The carer's palm and fingers rest on this grip while steering a wheelchair from behind, often in gloves. Measure in mm from the stick's pivot, upward along the shaft.

The shaft is 7 across up to a shoulder at 43, then carries an M5 stud up to 51, with a patch that keeps a screwed-on part tight. A rubber boot's neck, 10 across, ends at 38. Below it a frame 44 square reaches 18. The stick tilts 20° every way, and fingers must not be pinched against the frame. The nearest button's edge is 58 from the upright stick's axis.

Someone may lean on the grip with 200 N or knock it sideways with 100 N at mid-height. It stands in sun and rain, −25 to 50 °C, and should look and feel smooth. Yearly need: 5,000.

ASA keeps its gloss in sunlight, and a polished mould gives the finish directly. The grip is 41 mm across and 14 mm high, from 55 to 69 mm above the pivot. At full tilt its rim is about 27 mm above the frame and the stem's foot 25.8 mm. A finger needs 25 mm (ISO 13854). On a shaft with its shoulder at 43 the grip would sit 11 mm lower, with only about 17 and 15.5 mm there, and could pinch a finger, the more so in a glove. So the shaft's designer is asked to raise the shoulder to 54 and the stud's end to 62, and to reckon with the 100 N knock at 62 mm from the pivot instead of 51. The boot's neck stays where it is. The grip would screw onto the lower shaft just as well, so none may be fitted until the shaft is raised. At full tilt the grip reaches 42 mm from the upright stick's axis, well short of the buttons at 58. A shallow dish, 35.5 mm across and 3 mm deep, lets a palm steer without gripping.

A solid lump would sink as it cooled, so the grip is cored from below to walls of about 2 to 3 mm. Thin crossed ribs tie the skin to a 13 mm stem.

The stem takes a heat-set brass M5 insert, whose thread wears less than one in the plastic. Its hole starts level with the shaft's shoulder, so 200 N from above passes from brass to steel. Below the insert, a 7.2 mm bore fits round the shaft for 5 mm and steadies the knob against sideways knocks. The stem ends 11 mm above the boot's neck.

CAD program (CadQuery, mm):

```python
"""Knob. A round grip with a flat rim and a shallow polished dish for the palm, cored out from below."""

from math import radians, sqrt, tan
import cadquery as cq

INSERT_D = 6.4
INSERT_L = 8
PIN_DRAFT = 0.6
KNOB_D, RIM_D, DISH_D, DISH_DEPTH = 41, 39, 35.5, 3
KNOB_TOP, KNOB_H, KNOB_WALL, STEM_D, STEM_FOOT = 69, 14, 3, 13, 49  # at full tilt a finger fits between stem and frame
PLAY = 0.2
SHAFT_D = 7
SHAFT_TOP = 62  # on the raised shaft
SHOULDER_Z = SHAFT_TOP - INSERT_L  # the knob's insert is screwed down on it


def peg(d, start, end, taper=0.0):
    """Round boss or hole from one height to another: d across at the first, narrowing by the taper."""
    far = d / 2 - abs(end - start) * tan(radians(taper))
    return (
        cq.Workplane("XZ")
        .polyline([(0, start), (d / 2, start), (far, end), (0, end)])
        .close()
        .revolve(360, (0, 0, 0), (0, 1, 0))
    )


foot, roof, hollow = KNOB_TOP - KNOB_H, KNOB_TOP - KNOB_WALL, KNOB_D / 2 - KNOB_WALL
crown = roof - DISH_DEPTH
dish = (DISH_D**2 / 4 + DISH_DEPTH**2) / (2 * DISH_DEPTH)
corner = 1  # radius of the rounded corners

# outer corners, between the flat rim or foot and the bulging side
middle = KNOB_TOP - KNOB_H / 2
bulge = (KNOB_D - RIM_D) / 2
side = (KNOB_H**2 / 4 + bulge**2) / (2 * bulge)
side_x = KNOB_D / 2 - side
reach = sqrt((side - corner) ** 2 - (KNOB_H / 2 - corner) ** 2)
flat_x = side_x + reach
side_end = side_x + reach * side / (side - corner)
side_rise = (KNOB_H / 2 - corner) * side / (side - corner)

# inner corner, between the wall and the roof of the hollow
top = cq.Vector(hollow, roof)
wall = (top - cq.Vector(hollow + 0.2, foot)).normalized()
chord = cq.Vector(0, crown) - top
across = cq.Vector(chord.y, -chord.x).normalized()
roof_centre = top + chord * 0.5 + across * sqrt(dish**2 - chord.Length**2 / 4)
inset = top + cq.Vector(-wall.y, wall.x) * corner - roof_centre
along = inset.dot(wall)
setback = along + sqrt(along**2 - inset.dot(inset) + (dish + corner) ** 2)
wall_end = top - wall * setback
roof_start = roof_centre + (inset - wall * setback) * (dish / (dish + corner))

knob = (
    cq.Workplane("XZ")
    .moveTo(0, KNOB_TOP - DISH_DEPTH)
    .radiusArc((DISH_D / 2, KNOB_TOP), -dish)
    .lineTo(flat_x, KNOB_TOP)
    .radiusArc((side_end, middle + side_rise), corner)
    .threePointArc((KNOB_D / 2, middle), (side_end, middle - side_rise))
    .radiusArc((flat_x, foot), corner)
    .lineTo(hollow + 0.2, foot)
    .lineTo(wall_end.x, wall_end.y)
    .radiusArc((roof_start.x, roof_start.y), -corner)
    .radiusArc((0, crown), dish)
    .close()
    .revolve(360, (0, 0, 0), (0, 1, 0))
)

knob = knob.union(peg(STEM_D, STEM_FOOT, crown + 1, -1))  # stem and ribs
for turn in (0, 90):
    rib = (
        cq.Workplane("XY", origin=(0, 0, foot + 4))
        .rect(2 * hollow + 2, 1.2)
        .extrude(roof - foot - 4.2, taper=-PIN_DRAFT)
        .rotate((0, 0, 0), (0, 0, 1), turn)
    )
    knob = knob.union(rib)
knob = knob.cut(peg(SHAFT_D + PLAY, STEM_FOOT, SHOULDER_Z, PIN_DRAFT))  # guides the shaft below the insert
knob = knob.cut(peg(INSERT_D, SHOULDER_Z, crown, PIN_DRAFT))

result = knob
```
